- A robot's front track wheel must also drive a second, narrower belt beside it. This ring does that.
- Datum: the front wheel's outer face, z outward.
- Front wheel: pilot 155.8 mm across and 3 high; four M5 threads on an 84 mm radius at 49, 139, 229 and 319 degrees.
- Belt: HTD 8M, 25 mm wide, centred on z = 24. It must move 616 mm a turn, to match the main track.
- A retaining ring lies on the outer end at z = 37. The M5 screws pass through it. It also has five M3 holes on the same radius, at 22, 94, 166, 238 and 310 degrees.
- Load: up to 45 N m, 460 N of belt pull and 210 N sideways.
- Indoors, dusty. 50 a year; no moulds.

616 mm a turn at an 8 mm pitch gives 77 teeth. The ring is turned from acetal tube, because its middle is empty. Its 156 mm bore drops over the pilot and centres it.

The first 11 mm is a plain lip of 98 mm radius. The teeth fill the other 26 mm, which gives the 25 mm belt 1 mm of play and centres it on z = 24. The tooth gaps go down to a radius of 93.75 mm, so the lip stands 4.25 mm above them and stops the belt's teeth sideways.

There is no lip on the outer side. The cutter enters there, and teeth and holes are made in one set-up. The retaining ring closes that side, on five M3 threads 8.5 mm deep. Four plain 5.5 mm holes pass the long M5 screws. At 45 N m each of those carries 45,000 / 84 / 4 = 134 N.

CAD program (CadQuery, mm):

```python
"""Flipper wheel."""

import math
import cadquery as cq

COARSE = {3: 0.5, 4: 0.7, 5: 0.8, 6: 1, 8: 1.25}
CORE = {3: 2.5, 4: 3.3, 5: 4.2, 6: 5, 8: 6.8}
CLEAR = {3: 3.4, 4: 4.5, 5: 5.5, 6: 6.6, 8: 9}
EDGE = 0.5  # lead-in on turned edges
RING_TEETH, RING_RIM = 77, 97.35  # outside radius
RING_DEEP, RING_SEAT, RING_FLANK, RING_TIP = 3.6, 2.65, 7, 1  # a gap's depth, seat radius, flank angle and tip radius
RIM_R = 78
RING_W = 37
RING_LIP = 11
FLANGE_R = 98
RING_SCREW_R, RING_SCREWS, FLANGE_SCREWS, RING_TURN = 84, 4, 5, 94
FLANGE_THREAD = 8.5


def polar(r, angle):
    return r * math.cos(math.radians(angle)), r * math.sin(math.radians(angle))


FLIPPER_WHEEL = [
    (RIM_R + EDGE, 0),
    (FLANGE_R - EDGE, 0),
    (FLANGE_R, EDGE),
    (FLANGE_R, RING_LIP),
    (RING_RIM, RING_LIP),
    (RING_RIM, RING_W - EDGE),
    (RING_RIM - EDGE, RING_W),
    (RIM_R + EDGE, RING_W),
    (RIM_R, RING_W - EDGE),
    (RIM_R, EDGE),
]


def tooth_gap(z, height):
    """One gap on the x axis: a round seat, flanks that open, and the rounded tips of the teeth beside it."""
    root, along, across = RING_RIM - RING_DEEP, cq.Vector(*polar(1, RING_FLANK)), cq.Vector(*polar(1, RING_FLANK + 90))
    foot = cq.Vector(root + RING_SEAT, 0) + across * RING_SEAT
    head = foot + along * ((RING_RIM - RING_TIP - foot.x - across.x * RING_TIP) / along.x)
    center = head + across * RING_TIP
    middle = center + cq.Vector(*polar(RING_TIP, (RING_FLANK - 90) / 2))
    crest = center + cq.Vector(RING_TIP, 0)
    return (
        cq.Workplane("XY", origin=(0, 0, z))
        .moveTo(foot.x, -foot.y)
        .threePointArc((root, 0), (foot.x, foot.y))
        .lineTo(head.x, head.y)
        .threePointArc((middle.x, middle.y), (crest.x, crest.y))
        .lineTo(RING_RIM + RING_SEAT, 0)
        .lineTo(crest.x, -crest.y)
        .threePointArc((middle.x, -middle.y), (head.x, -head.y))
        .close()
        .extrude(height)
    )


def tooth_gaps(z, height):
    gap = tooth_gap(z, height).val()
    return cq.Workplane("XY").polarArray(0, 0, 360, RING_TEETH).eachpoint(lambda loc: gap.moved(loc))


wheel = (
    cq.Workplane("XZ")
    .polyline(FLIPPER_WHEEL)
    .close()
    .revolve(360, (0, 0, 0), (0, 1, 0))
    .cut(tooth_gaps(RING_LIP, RING_W))
)
wheel = (
    wheel.faces(">Z")
    .workplane(origin=(0, 0, RING_W))
    .polarArray(RING_SCREW_R, 45 + RING_TURN, 360, RING_SCREWS)
    .hole(CLEAR[5], RING_W)
)
# blind threads, with the drilled run-out under them
wheel = (
    wheel.faces(">Z")
    .workplane(origin=(0, 0, RING_W))
    .polarArray(RING_SCREW_R, RING_TURN, 360, FLANGE_SCREWS)
    .cboreHole(CORE[3], 3, FLANGE_THREAD, FLANGE_THREAD + 2 * COARSE[3])
)

result = wheel
```
